Behind the rear bumper cover of a warehouse vehicle lies a curved pressure-sensitive strip, 490 long. This part holds it. Plan positions are from the vehicle's middle, X toward the rear; the strip's arc is centred at X = -115.
- The strip hangs under the part. Its back is at radius 556, its front at 579, and it spans 25 degrees each way.
- The cover's inner face is at radius 579 beside the strip and 577 just above it. It moves in by 8 mm and must not strike the part.
- Two M5 posts at X = 353, Y = ±281 carry it.
- Directly below, at X = 383, Y = ±221, are M6 screws that a technician must reach from above with the part in place.

It comes off whenever the battery is changed. An unbraked docking bump, 1,165 kg at 0.05 m/s stopped in 6 mm, pushes the strip inward with about 250 N on average and, since rubber's push grows with its travel, about 485 N at the peak. 200 a year.

A flat arc is enough, laser cut from 5052-H32 sheet 4 mm thick, with no bends.

Its outer edge is at radius 566. The strip is bonded under the outermost 10 mm, and the cover, at 569 when fully pushed in, still passes about 3 mm clear. The inner edge is at 535. The width of 31 counts in bending, since the push lies in the sheet's own plane: 485 N in the middle of a 562 mm span gives 68 N m, and with 4 x 31²/6 = 640 mm³ that is 106 MPa, under the yield of the H32 temper, about 160 MPa at the least. Soft 5052 would not do.

The arc spans 32 degrees each way with round ends, just past the posts, where two 5.5 holes take M5 screws. Two 13 mm holes let a driver down to the screws below. They sit well out toward the posts, where the bending moment is small.

The part in CadQuery (millimetres):

```python
"""Edge rail. Carries the upper safety edge behind the rear bumper cover, the tail; it comes off for the battery. Drawn with X to the rear and its underside at Z = 0"""

import math
import cadquery as cq

LENGTH = 950
SIDES = (1, -1)  # left, right
CLEAR = {3: 3.4, 4: 4.5, 5: 5.5, 6: 6.6, 8: 9, 10: 11, 16: 17}
WALL = 3
END_R = 590  # the bumper cover in plan
END_X = LENGTH / 2 - END_R  # centre of the cover's arc
BAND_R, BROW_R = END_R - 18, END_R - 8  # the sunk band, and the band above it
ROCKER_Y = 281
PLATE_T = 4
END_REACH = (24, 48)
END_BRACKET_Y = (202, 232)
BUMPER_TRAVEL = 8
RAIL_R, RAIL_ANGLE, DRIVER_HOLE = (535, BROW_R - BUMPER_TRAVEL - 8), 32, 13  # what carries the upper edges ends at the outer radius


def polar(r, angle, centre=(0, 0)):
    return centre[0] + r * math.cos(math.radians(angle)), centre[1] + r * math.sin(math.radians(angle))


RAIL_POSTS = [(-353, s * ROCKER_Y) for s in SIDES]  # with X forward; turned to the rear below
END_FACE, END_ANGLES = BAND_R - WALL - 0.2, [math.degrees(math.asin(y / BAND_R)) for y in END_BRACKET_Y]
TAIL_MOUNTS = [polar(END_FACE - reach, s * END_ANGLES[1], (END_X, 0)) for s in SIDES for reach in END_REACH]  # as its own cover sees them

inner, outer = RAIL_R
centre = (END_X, 0)
left_tip, right_tip = (
    polar((outer - inner) / 2, s * (RAIL_ANGLE + 90), polar((inner + outer) / 2, s * RAIL_ANGLE, centre)) for s in SIDES
)

rail = (
    cq.Workplane("XY")
    .moveTo(*polar(outer, -RAIL_ANGLE, centre))
    .threePointArc(polar(outer, 0, centre), polar(outer, RAIL_ANGLE, centre))
    .threePointArc(left_tip, polar(inner, RAIL_ANGLE, centre))
    .threePointArc(polar(inner, 0, centre), polar(inner, -RAIL_ANGLE, centre))
    .threePointArc(right_tip, polar(outer, -RAIL_ANGLE, centre))
    .close()
    .pushPoints([(-x, y) for x, y in RAIL_POSTS])
    .circle(CLEAR[5] / 2)
    .pushPoints(TAIL_MOUNTS[::2])
    .circle(DRIVER_HOLE / 2)
    .extrude(PLATE_T)
)

result = rail
```
